The shin cuff of an ankle exoskeleton must move up and down its upright and be locked by hand. This carriage holds the cuff.

- Upright: 22 mm square tube, R3 corners, with 138 mm free between a clip below and the tube's top. Travel wanted: at least 75 mm.
- Cuff: a flat seat 26 mm wide, 16.5 mm from the tube's centre on the leg's side. Two M4 screws hold it, 35 mm apart in height, in melted-in inserts 4 mm long that take 5 mm holes.
- Lock: an M4 x 20 hexagon bolt, 7 mm across flats, with a cam lever on its other end that draws 1.3 mm.
- Upper stop: an M2 cap screw in the middle of the tube's outer face, 36 mm below the top. Its head is 3.8 mm across and 2 high.
- Two 6 mm sheaths run along the front and rear, centred 18.5 mm from the tube's centre.
- Load: 133 N fore and aft in mid-travel and 165 N at the lowest setting, 68.5 mm from the tube's centre, which twists the carriage with up to 11 N m.
- Made 60 times a year.

The twist of 11 N m has to reach a square tube, so the carriage grips it with two square bands joined by a spine, 51 mm tall in all. On 138 mm of free tube that leaves 87 mm of travel. The bands are 30 mm outside, which clears the sheaths by 0.5 mm and leaves walls of about 3.8 mm.

Only the upper band clamps. It fits with 0.05 mm a side and is slit 2.4 mm between two ears; the cam closes 1.3 mm of that. The lower band guides with 0.2 mm a side. A hexagonal collar keeps the bolt's head from turning while the lever is worked.

A channel inside the upper band lets the stop screw's head pass. The lower band has none, so it meets the screw when the top is level with the tube's end.

The piece is PA12, sintered standing, so the clamp's band bends along the layers and not across them.

CAD program (build123d, mm):

```python
"""Slider, drawn in mid-travel. The origin is in the middle of the tube, 293 below its top; x points away from the leg, z up."""

from build123d import *

PLAY = 0.2  # a side, between the lower band and the tube
TUBE = 22
TUBE_R = 3
FACE = TUBE / 2
SLIDER_BAND = 30
UPPER_BAND, LOWER_BAND = (232, 249), (198, 211)
CUFF_X = -16.5
CUFF_SCREWS = (206, 241)
CUFF_STOP_WAY = (5, 2.3)
SPINE_W = 26  # between the slider's bands, behind the cuff
EAR, EAR_X, SLIT = 6, 31, 2.4
CAM_X = 24.5
CAM_Z = sum(UPPER_BAND) / 2


def front(y):
    """Sketch plane whose coordinates are x and z; it extrudes toward -y."""
    return Plane.XZ.offset(-y)


def block(xs, ys, zs, mode=Mode.ADD):
    with Locations((sum(xs) / 2, sum(ys) / 2, sum(zs) / 2)):
        Box(abs(xs[1] - xs[0]), abs(ys[1] - ys[0]), abs(zs[1] - zs[0]), mode=mode)


def along(at, way):
    """A place whose z points that way."""
    return Plane(at, z_dir=way).location


def rod(d, start, end, mode=Mode.ADD):
    run = Vector(end) - Vector(start)
    with Locations(along(Vector(start) + run / 2, run)):
        Cylinder(d / 2, run.length, mode=mode)


def bore(d, start, end):
    rod(d, start, end, Mode.SUBTRACT)


def outline(points):
    """A polygon, whichever way round its points run."""
    area = sum(a[0] * b[1] - b[0] * a[1] for a, b in zip(points, [*points[1:], points[0]]))
    return points if area > 0 else points[::-1]


def shape(points, mode=Mode.ADD):
    Polygon(*outline(list(points)), align=None, mode=mode)


def band(size, zs):
    with BuildPart() as ring:
        with BuildSketch(Plane.XY.offset(zs[0])):
            RectangleRounded(size, size, 4)
        extrude(amount=zs[1] - zs[0])
        chamfer(ring.edges().filter_by(Plane.XY), 0.5)
    return ring.part


def tube_way(zs, play):
    """The room for the tube in a band, with a lead-in at its lower end."""
    with BuildPart() as room:
        for z, more in ((zs[0], 0.5), (zs[0] + 0.5, 0), (zs[1], 0)):
            with BuildSketch(Plane.XY.offset(z)):
                RectangleRounded(TUBE + 2 * (play + more), TUBE + 2 * (play + more), TUBE_R + play + more)
        loft(ruled=True)
    return room.part


with BuildPart() as slider:
    add([band(SLIDER_BAND, UPPER_BAND), band(SLIDER_BAND, LOWER_BAND)])
    block((CUFF_X, -FACE), (-SPINE_W / 2, SPINE_W / 2), (LOWER_BAND[0], UPPER_BAND[1]))
    with BuildSketch(front(0)) as ear:
        shape([(FACE, UPPER_BAND[0]), (EAR_X, UPPER_BAND[0]), (EAR_X, UPPER_BAND[1]), (FACE, UPPER_BAND[1])])
        fillet(ear.vertices().group_by(Axis.X)[-1], 4)
    extrude(amount=EAR, both=True)
    add(tube_way((LOWER_BAND[0], UPPER_BAND[0]), PLAY), mode=Mode.SUBTRACT)
    add(tube_way(UPPER_BAND, 0.05), mode=Mode.SUBTRACT)  # slit: it springs open, and the cam draws it shut
    block((0, EAR_X), (-SLIT / 2, SLIT / 2), UPPER_BAND, Mode.SUBTRACT)
    with BuildSketch(Plane.XY.offset(UPPER_BAND[0])):  # the way for the stop screw's head
        with Locations((FACE, 0)):
            RectangleRounded(2 * CUFF_STOP_WAY[1], CUFF_STOP_WAY[0], 0.8)
    extrude(amount=UPPER_BAND[1] - UPPER_BAND[0], mode=Mode.SUBTRACT)
    bore(4.4, (CAM_X, -EAR, CAM_Z), (CAM_X, EAR, CAM_Z))
    with BuildSketch(front(EAR)):  # a collar keeps the bolt's head from turning
        with Locations((CAM_X, CAM_Z)):
            Circle(5.8)
            RegularPolygon(3.5 + 0.1, 6, major_radius=False, mode=Mode.SUBTRACT)
    extrude(amount=-2.5)
    for z in CUFF_SCREWS:
        bore(5, (CUFF_X, 0, z), (-FACE, 0, z))

result = slider.part
```
